This is one of the two long members in the base of a welding positioner. Its datum is mid-length, on its own centreline; "outward" is away from the machine's middle. It runs between two upright end plates 2,812 mm apart and closes against them.

On top, near each end, lies a 15.5 mm steel seat plate for a column. Its M12 threads are at 1,082.5 and 1,382.5 mm and its reamed 10 mm dowel hole at 1,232.5 mm, all 25 mm outward. They are tapped and reamed from above, right through, with the seat in place. A thin deck sheet is held by M5 screws at 0, ±505 and ±1,010 mm, 35 mm outward. Foot bars 120 mm wide sit underneath at 0 and ±1,365 mm.

Worst load: 10.5 kN down and a 1.15 kN m bending moment, both at 1,232.5 mm. The base is welded and painted. 120 a year.

A long, straight member that is welded to plates and loaded near its ends suits stock hollow section: S235, 100 x 100 x 6 mm, sawn to 2,812 mm and drilled in a jig.

Between feet at 0 and 1,365 mm, the 10.5 kN gives 10.5 x 1,232.5 x 132.5 / 1,365 = 1,256 N m. With the 1,150 N m moment that is at most 2.4 kN m. Across a drilled top wall the section modulus is about 58,000 mm³, so the stress is some 42 MPa. That leaves the beam stiff as well as strong.

The top wall has five M5 threads for the deck. Under each of the seats' threads and dowel holes is a 14 mm hole, so tap and reamer run out into the tube instead of hitting its wall. An 8 mm vent in the underside, 120 mm from the middle, clears the foot bar there. It stays open when the holes on top are filled.

The part in build123d (millimetres):

```python
"""Side beam."""

from build123d import *

PLATE_19 = 19.05


def corners(x, y):
    return [(x, y), (-x, y), (-x, -y), (x, -y)]


BASE_L = 2850
BEAM, BEAM_WALL, BEAM_R = 100, 6, 9  # square hollow section
BEAM_Y = 125
BEAM_L = BASE_L - 2 * PLATE_19
BEAM_VENT, BEAM_RELIEF = 8, 14  # vent underneath, and run-outs for the seats' tap and reamer
FOOT_W = 120
HOUSING_X, HOUSING_L = 1045, 375  # inner end of each housing from the middle, and its length
STAND_X = HOUSING_X + HOUSING_L / 2
DECK_PITCH = 505
DECK_Y = 160
DECK_SCREWS = [(k * DECK_PITCH, s * DECK_Y) for s in (-1, 1) for k in range(-2, 3)]
FLANGE_HOLE = 150
FLANGE_SCREWS = corners(FLANGE_HOLE, FLANGE_HOLE)
FLANGE_DOWELS = [(0, FLANGE_HOLE), (0, -FLANGE_HOLE)]
DOWN = (Align.CENTER, Align.CENTER, Align.MAX)
FLIP = Rot(180, 0, 0)


def on_top(places, z):
    return Locations(*[Pos(x, y, z) for x, y in places])


def underneath(places, z):
    return Locations(*[Pos(x, y, z) * FLIP for x, y in places])


def bore(d, depth):
    Cylinder(d / 2, depth, align=DOWN, mode=Mode.SUBTRACT)


BEAM_DECK_HOLES = [(x, y - BEAM_Y) for x, y in DECK_SCREWS if y > 0]
BEAM_RELIEFS = [(s * STAND_X + x, y - BEAM_Y) for s in (-1, 1) for x, y in FLANGE_SCREWS + FLANGE_DOWELS if y > 0]
BEAM_VENT_X = FOOT_W

with BuildPart() as beam:
    with BuildSketch(Plane.YZ):
        RectangleRounded(BEAM, BEAM, BEAM_R)
        RectangleRounded(BEAM - 2 * BEAM_WALL, BEAM - 2 * BEAM_WALL, BEAM_R - BEAM_WALL, mode=Mode.SUBTRACT)
    extrude(amount=BEAM_L / 2, both=True)
    with on_top(BEAM_DECK_HOLES, BEAM / 2):
        bore(5, BEAM_WALL)
    with on_top(BEAM_RELIEFS, BEAM / 2):
        bore(BEAM_RELIEF, BEAM_WALL)
    with underneath([(BEAM_VENT_X, 0)], -BEAM / 2):
        bore(BEAM_VENT, BEAM_WALL)

result = beam.part
```
